Two plastic covers of an indoor driverless truck meet in a seam behind a steel bulkhead, and this stay holds both edges level there. Take the top edge of the bulkhead's rear face as zero, with x forward and z up. The covers' underside lies at z = 284 above that edge and falls by 2 degrees toward the rear. One M6 screw for each cover comes down square to the skin, at x = -62 and x = -105. The stay is joined to the bulkhead's rear face below the edge. Besides its share of the covers it must bear a hand leaning on them with 200 N. The yearly need is 300.

One bent strip can reach up from the bulkhead and turn under the seam, so both covers rest on the same surface and stay flush. I make it from 6 mm S235, 40 mm wide, laser cut and bent once.

The bend is 92 degrees, not 90, so the upper leg follows the fall of the skin and the screws pull the covers flat on to it. The leg runs 18 mm past the rear screw. A hand's 200 N at that screw bends the strip with 200 x 102 / (40 x 6² / 6) = 85 MPa, well within the steel's strength.

Both M6 threads are tapped straight into the strip, square to its slope. Six millimetres is one screw diameter of thread, enough for cover screws, and saves loose nuts under a closed cover. The lower leg laps the bulkhead by 60 mm for the weld.

CAD program (CadQuery, mm):

```python
"""Cover stay. The top edge of the bulkhead's rear face, the brief's zero, lies here at x = -1110, z = 835."""

import math
import cadquery as cq

BULKHEAD_X = -1110
SHOULDER_Z = 835
COVER_WALL = 3.5
COVER_TOP = 1120
COVER_DRAFT = 2
SEAM_X = -1190
COVER_SCREW_X = -1215
HOOD_SCREW_X = -1172
STAY_T = 6
STAY_W = 40

SIN = math.sin(math.radians(COVER_DRAFT))
COS = math.cos(math.radians(COVER_DRAFT))


def cover_top(x):
    """Height of the covers' skin near their seam."""
    return COVER_TOP + (x - SEAM_X) * math.tan(math.radians(COVER_DRAFT))


def under(x):
    """Height of the skin's underside."""
    return cover_top(x) - COVER_WALL


def on_cover(x, y):
    """The plane that touches the skin there."""
    return cq.Plane(origin=(x, y, cover_top(x)), xDir=(COS, 0, SIN), normal=(-SIN, 0, COS))


foot_z = SHOULDER_Z - 60
end_x = COVER_SCREW_X - 18
inner_x = BULKHEAD_X - STAY_T
outer_bend = (BULKHEAD_X, under(BULKHEAD_X))
inner_bend = (inner_x, under(inner_x) - STAY_T / COS)

# The bent strip
stay = (
    cq.Workplane("XZ")
    .polyline([
        (BULKHEAD_X, foot_z),
        outer_bend,
        (end_x, under(end_x)),
        (end_x + STAY_T * SIN, under(end_x) - STAY_T * COS),
        inner_bend,
        (inner_x, foot_z),
    ])
    .close()
    .extrude(STAY_W / 2, both=True)
    .edges(cq.selectors.NearestToPointSelector((outer_bend[0], 0, outer_bend[1])))
    .fillet(2 * STAY_T)
    .edges(cq.selectors.NearestToPointSelector((inner_bend[0], 0, inner_bend[1])))
    .fillet(STAY_T)
)

# Screw holes, square to the skin
for x in (COVER_SCREW_X, HOOD_SCREW_X):
    stay = stay.cut(cq.Workplane(on_cover(x, 0)).circle(6 / 2).extrude(20, both=True))

result = stay
```
